We need the rear wall of a small desk drawer. It keeps the box square and stops 3 kg of contents sliding out behind when the drawer is pushed shut.

It fits between two 12 mm thick drawer sides whose inner faces are 331 mm apart. Heights are from the sides' lower edge. Each side has clearance holes for 3 x 35 mm screws at 33 and 63, in line with the middle of this part's thickness. A 3 mm bottom panel comes in from the front, centred at about 19, and needs its rear edge held; it can reach 4.3 mm into this part.

A rail above the drawer limits the height to 82 mm. It stays indoors and is hardly seen. With two drawers to a desk, we need 20,000 a year.

The end screws govern the thickness. In 12 mm board a 3 mm screw in the middle has 4.5 mm of material on either side, and a 2 mm pilot, 25 mm deep, guards against splitting. Of each 35 mm screw, 23 mm holds in this part. Two screws an end, 30 mm apart, keep the box from twisting.

The piece is 331 x 78 mm, cut from foil-faced MDF strip, so it needs no painting. The height leaves 4 mm under the rail.

A groove 3.8 mm wide and 5 mm deep runs the full length of the front face and takes the bottom's rear edge. With the edge held in a groove, the load in the drawer cannot push the bottom off, as it could if the panel were nailed from below. The lower screw sits well above the groove.

CAD program (CadQuery, mm):

```python
"""Drawer back, drawn lying flat: y is the height from its lower edge, z = 0 its front face."""

from math import radians, tan
import cadquery as cq

BOARD = 15
OPENING = 776  # between the desk's own sides
WALL = 12
BOX_H = 78
GROOVE_Z = 19
GROOVE_W = 3.8
GROOVE_DEEP = 5
RUNNER_GAP = 12.5
BAY, BOX_UNDER = (OPENING - BOARD) / 2, 0.5  # the width for one drawer, beside the desk's middle board; the play left between the box and its runners
BOX_W = BAY - 2 * RUNNER_GAP - BOX_UNDER
DRILL_POINT = 118
BOX_SCREWS = (33, 63)
BOX_SCREW = (3, 35, 2, 3.4)


def drill(x, y, z, d, depth):
    """Into an edge, along +x, where the hole ends in the drill's point."""
    point = d / 2 / tan(radians(DRILL_POINT / 2))
    return (
        cq.Workplane("XY", origin=(x, y, z))
        .polyline([(0, 0), (0, d / 2), (depth, d / 2), (depth + point, 0)])
        .close()
        .revolve(360, (0, 0), (1, 0))
    )


half = BOX_W / 2 - WALL
back = cq.Workplane("XY").rect(2 * half, BOX_H).extrude(-WALL).translate((0, BOX_H / 2, 0))

# For the drawer's bottom.
groove = cq.Workplane("XY").center(0, GROOVE_Z).rect(2 * half + 2, GROOVE_W).extrude(GROOVE_DEEP, both=True)
back = back.cut(groove)

_, length, pilot, _ = BOX_SCREW
for y in BOX_SCREWS:
    hole = drill(-half, y, -WALL / 2, pilot, round(length - WALL + 2))
    back = back.cut(hole).cut(hole.mirror("YZ"))

result = back
```
